This is the fixed foot of a floor-mounted robot arm; 400 are needed a year, for dry, dusty halls. Measured from the floor and the slewing axis, x forward, it meets eight M12 anchors at (±130, ±170) and (±170, ±130). A reducer's fixed face lies at height 156, with a 76 mm centring flange below it and nine M10 threads at radius 59, in threes 20 degrees apart about 60, 180 and 300 degrees. Its grease leaves by a 6 mm hole in that face at radius 68, 100 degrees. Its 222 mm ring turns from 16 mm above that face, the heads of the ring's screws from 6 mm above it, and the turret sweeps a radius of 161 above height 220. A stop block stands at height 211 on 10 mm dowels at x = -172 and -154, is held by two M8 screws at (-171, ±22) and takes 8.9 kN sideways. A 186 x 116 connector plate closes the rear at x = -245, centred at height 76, with eight M4 screws at y = ±87 and heights 24, 52, 102 and 128, and its leads must reach the axis. A round cover, 302 mm across and 2 mm thick, closes the underside with six M4 screws at radius 144. Slewing torque peaks at 1170 N m and tipping at about 1500.

The base does not move, so weight costs little and I use cast iron. At 400 a year a sand mould suits it, with one core forming the cone, the connector box and the stop's tower as a single room, so the leads run freely from plate to axis. The walls are mostly 10 to 14 mm. An 18 mm deck takes the reducer's screws from below.

Four ears carry two anchors each, and the underside is relieved by 6 mm so that only the ears touch the floor. Tipping by 1500 N m pulls the two rearmost anchors with 1500 / 0.34 / 2 = 2.2 kN each, little for M12. The tower has a 16 mm roof for the stop's dowels and threads, and ends 9 mm below the sweeping turret. The casting is cut back round the reducer's ring. A side hole through the deck drains the reducer's grease outside the lead room.

CAD program (CadQuery, mm):

```python
"""Base."""

import math
import cadquery as cq


def polar(r, angle, about=(0, 0)):
    return about[0] + r * math.cos(math.radians(angle)), about[1] + r * math.sin(math.radians(angle))


def ring_of(count, r, start=0, about=(0, 0)):
    return [polar(r, start + 360 * k / count, about) for k in range(count)]


def corners(x, y):
    return [(x, y), (-x, y), (-x, -y), (x, -y)]


STOCK = 2.5  # on the machined faces of castings
DRAFT = 1.5
LEAD_IN = 0.5  # chamfer of seats, spigots and shaft ends
SMALL_CORD, SMALL_DEPTH = 1.5, 1.2  # cord of the O-ring round the grease drain, and depth of its seat, which squeezes it by a fifth
PITCH = {3: 0.5, 4: 0.7, 5: 0.8, 6: 1, 8: 1.25, 10: 1.5, 12: 1.75, 14: 2}
CLEAR = {3: 3.4, 4: 4.5, 5: 5.5, 6: 6.6, 8: 9, 10: 11, 14: 15}


def top(z, x=0, y=0):
    return cq.Plane((x, y, z), (1, 0, 0), (0, 0, 1))


def under(z, x=0, y=0):
    return cq.Plane((x, y, z), (1, 0, 0), (0, 0, -1))


def rear(x, y=0, z=0):
    return cq.Plane((x, y, z), (0, -1, 0), (-1, 0, 0))


def radial(r, angle, z):
    """An upright face that looks away from the z axis."""
    return cq.Plane((*polar(r, angle), z), (*polar(1, angle + 90), 0), (*polar(1, angle), 0))


def drilled(face, spots, d, depth):
    """Equal holes in one face, as a tool that starts 1 mm above it."""
    return cq.Workplane(face).workplane(offset=1).pushPoints(spots).circle(d / 2).extrude(-(depth + 1))


def tapped(face, spots, d, depth, core_depth=0):
    """Blind tapped holes; core_depth is for where a tap's hole goes deeper than usual."""
    core = drilled(face, spots, d - PITCH[d], core_depth or depth + 3 * PITCH[d])
    return drilled(face, spots, d, depth).union(core)


def rounded(length, width, radius):
    return cq.Sketch().rect(length, width).vertices().fillet(radius)


def pad(plane, length, width, radius, height, draft=DRAFT):
    """A drafted block with round corners, standing on a plane."""
    less = 2 * height * math.tan(math.radians(draft))
    upper = rounded(length - less, width - less, radius - less / 2).moved(cq.Location((0, 0, height)))
    return cq.Workplane(plane).placeSketch(rounded(length, width, radius), upper).loft(ruled=True)


CARRIER_BOLTS = [polar(59, 60 + 120 * k + a) for k in range(3) for a in (-20, 0, 20)]
FOOT_TOP, FOOT_UNDER, FOOT_DIAGONAL, FOOT_WAIST, FOOT_HOLLOW, EAR_R = 22, 6, 232, 160, 277, 20
ANCHORS = corners(130, 170) + corners(170, 130)
BASE_PARTING, BASE_TOP, DECK = 17, 156, 18
CONE = [(154.5, FOOT_TOP), (123, 82), (111.5, BASE_TOP)]  # the flare, as an arc
BASE_WALL, BASE_MOUTH = 13, 132
BOX_REAR, BOX_HALF, BOX_TOP, BOX_WALL, REAR_STOCK = -245, 94, 135, 13, 4
TOWER_X, TOWER_LENGTH, TOWER_HALF, TOWER_TOP = -149, 108, 57, 211
TUBE_FLANGE = 76
STOP_X, STOP_SCREWS, STOP_DOWELS = -171, [(0, -22), (0, 22)], [(-1, 0), (17, 0)]
PLATE_Z, PLATE_SCREWS = 76, [(u, v) for u in (-87, 87) for v in (-52, -24, 26, 52)]
RATING_X = -186
RATING_Z = 83
RATING_SCREWS = corners(38, 29)
DRAIN_R, DRAIN_ANGLE, DRAIN_Z, DRAIN_D = 68, 100, BASE_TOP - 10, 6  # the waist's grease leaves through the carrier and the deck
DRAIN_AT = polar(DRAIN_R, DRAIN_ANGLE)
EARTH_BOSS = rear(-215, -70, 37)  # inside the connector box
RATING_FACE = cq.Plane(
    (RATING_X, (RATING_Z - BASE_PARTING) * math.tan(math.radians(1)) - BOX_HALF, RATING_Z),
    (1, 0, 0),
    (0, -math.cos(math.radians(1)), math.sin(math.radians(1))),
)


def foot_outline():
    """A square with its corners on the axes, hollowed by four arcs that leave an ear on each diagonal."""
    across = (FOOT_WAIST + FOOT_HOLLOW) / math.sqrt(2)
    ear_half = across - math.sqrt(FOOT_HOLLOW**2 - (across - FOOT_DIAGONAL) ** 2)
    r = math.hypot(FOOT_DIAGONAL, ear_half)
    a = math.degrees(math.atan2(ear_half, FOOT_DIAGONAL))
    outline = cq.Workplane().moveTo(*polar(r, 45 - a))
    for angle in (45, 135, 225, 315):
        outline = (
            outline.lineTo(*polar(r, angle + a))
            .threePointArc(polar(FOOT_WAIST, angle + 45), polar(r, angle + 90 - a))
        )
    return cq.Sketch().face(outline.close().val()).vertices().fillet(EAR_R)


def base_outside():
    foot = foot_outline()
    base = (
        cq.Workplane(top(BASE_PARTING)).placeSketch(foot).extrude(FOOT_TOP - BASE_PARTING, taper=2 * DRAFT)
        .union(cq.Workplane(under(BASE_PARTING)).placeSketch(foot).extrude(BASE_PARTING + STOCK, taper=DRAFT))
        # only the ears touch the floor
        .cut(cq.Solid.makeCone(200, 196, 12, cq.Vector(0, 0, FOOT_UNDER - 12)))
    )
    profile = (
        cq.Workplane()
        .moveTo(*CONE[0])
        .threePointArc(CONE[1], CONE[2])
        .lineTo(104, BASE_TOP)
        .lineTo(103, BASE_TOP + STOCK)
        .lineTo(0, BASE_TOP + STOCK)
        .lineTo(0, FOOT_TOP - 2)
        .lineTo(FOOT_WAIST - 1, FOOT_TOP - 2)
        .lineTo(FOOT_WAIST - 1, FOOT_TOP)
        .close()
    )
    ends = cq.selectors.NearestToPointSelector((*CONE[0], 0)) + cq.selectors.NearestToPointSelector((*CONE[2], 0))
    flare = cq.Sketch().face(profile.val()).vertices(ends).fillet(6)
    return base.union(cq.Workplane("XZ").placeSketch(flare).revolve()).union(base_box())


def base_box():
    """The connector box and the tower for the waist stop."""
    length = -BOX_REAR + REAR_STOCK
    box = pad(top(BASE_PARTING, -length / 2), length, 2 * BOX_HALF, 5, BOX_TOP - BASE_PARTING, draft=1)
    box = box.faces(">Z").edges().fillet(2)
    tower = pad(top(BOX_TOP - 1, TOWER_X), TOWER_LENGTH, 2 * TOWER_HALF, 6, TOWER_TOP + STOCK - BOX_TOP + 1)
    tower_foot = cq.selectors.BoxSelector(
        (-220, -TOWER_HALF - 1, BOX_TOP - 0.01), (-80, TOWER_HALF + 1, BOX_TOP + 0.01)
    )
    return (
        box.union(tower)
        .edges(tower_foot).fillet(3)
        # room for the waist ring
        .cut(cq.Solid.makeCone(116, 118, 60, cq.Vector(0, 0, BASE_TOP + STOCK)))
    )


def base_room():
    """The core: inside of the cone, the box and the tower."""
    deck = BASE_TOP - DECK
    shoulder = (CONE[2][0] - BASE_WALL + 1, deck)
    profile = (
        cq.Workplane()
        .moveTo(BASE_MOUTH, 34)
        .threePointArc((CONE[1][0] - BASE_WALL - 0.5, CONE[1][1]), shoulder)
        .lineTo(TUBE_FLANGE / 2 - 3, deck)
        .lineTo(TUBE_FLANGE / 2 - 3, BASE_TOP + STOCK + 1)
        .lineTo(0, BASE_TOP + STOCK + 1)
        .lineTo(0, FOOT_UNDER - 1)
        .lineTo(BASE_MOUTH, FOOT_UNDER - 1)
        .close()
    )
    flare = (
        cq.Sketch().face(profile.val())
        .vertices(cq.selectors.NearestToPointSelector((*shoulder, 0))).fillet(8)
    )
    box = (
        cq.Workplane(rear(-60, 0, PLATE_Z))
        .placeSketch(rounded(2 * (BOX_HALF - BOX_WALL - 1), BOX_TOP - BASE_PARTING - 20, 10))
        .extrude(-BOX_REAR - 60 + 2 * STOCK + 1)
    )
    tower = (
        cq.Workplane(top(BOX_TOP - 20, TOWER_X - 12))
        .placeSketch(rounded(58, 2 * TOWER_HALF - 22, 8))
        .extrude(TOWER_TOP - 16 - BOX_TOP + 20)
    )
    earth_boss = (
        cq.Workplane(EARTH_BOSS)
        .placeSketch(rounded(24, 24, 6).moved(cq.Location((3, -3, 0))))
        .extrude(-16)
    )
    return cq.Workplane("XZ").placeSketch(flare).revolve().union(box).union(tower).cut(earth_boss)


base = base_outside().cut(base_room())

# feet and the seat of the bottom cover
base = (
    base.cut(cq.Workplane(under(0)).rect(420, 420).extrude(2 * STOCK))
    .cut(cq.Workplane(under(FOOT_UNDER + 2)).circle(304 / 2).extrude(2 * STOCK))
    .cut(tapped(under(FOOT_UNDER + 2), ring_of(6, 144, 30), 4, 9))
)

# deck, with the reducer's screws from below
carrier_face = under(BASE_TOP - DECK)
base = (
    base.cut(drilled(carrier_face, CARRIER_BOLTS, CLEAR[10], DECK + 1))
    .cut(cq.Workplane(carrier_face).workplane(offset=-2).pushPoints(CARRIER_BOLTS).circle(18 / 2).extrude(2 + 2 * STOCK))
    .cut(drilled(top(BASE_TOP), ring_of(3, 48) + ring_of(3, 70), 6.6, DECK + 1))  # hold it on the mill
    .cut(cq.Workplane(top(BASE_TOP)).circle(228 / 2).extrude(2 * STOCK))
    .cut(cq.Workplane(top(BASE_TOP - DECK - 2)).circle(TUBE_FLANGE / 2).extrude(DECK + 2 + 2 * STOCK))
    .cut(cq.Solid.makeCone(TUBE_FLANGE / 2 - LEAD_IN, TUBE_FLANGE / 2 + LEAD_IN, 2 * LEAD_IN,
                           cq.Vector(0, 0, BASE_TOP - 2 * LEAD_IN)))
)

# tower and the waist stop
base = (
    base.cut(cq.Workplane(top(TOWER_TOP, TOWER_X)).rect(120, 124).extrude(2 * STOCK))
    .cut(drilled(top(TOWER_TOP, STOP_X), STOP_SCREWS, 8, 16 + 1))
    .cut(drilled(top(TOWER_TOP, STOP_X), STOP_DOWELS, 10, 10))
)

# grease drain
base = (
    base.cut(drilled(top(BASE_TOP), [DRAIN_AT], DRAIN_D, BASE_TOP - DRAIN_Z + 1))
    .cut(cq.Workplane(top(BASE_TOP - SMALL_DEPTH, *DRAIN_AT)).circle(DRAIN_D / 2 + SMALL_CORD).extrude(SMALL_DEPTH + 2 * STOCK))
    .cut(tapped(radial(112, DRAIN_ANGLE, DRAIN_Z), [(0, 0)], 8, 12, core_depth=112 - DRAIN_R + 4))
)

# earth screw, anchors, connector plate and rating plate
base = (
    base.cut(tapped(EARTH_BOSS, [(0, 0)], 4, 8))
    .cut(drilled(top(FOOT_TOP), ANCHORS, 14, FOOT_TOP + 1))
    .cut(cq.Workplane(rear(BOX_REAR, 0, PLATE_Z)).rect(200, 130).extrude(2 * STOCK))
    .cut(tapped(rear(BOX_REAR, 0, PLATE_Z), PLATE_SCREWS, 4, 10))
    .cut(tapped(RATING_FACE, RATING_SCREWS, 3, 7))
)

result = base
```
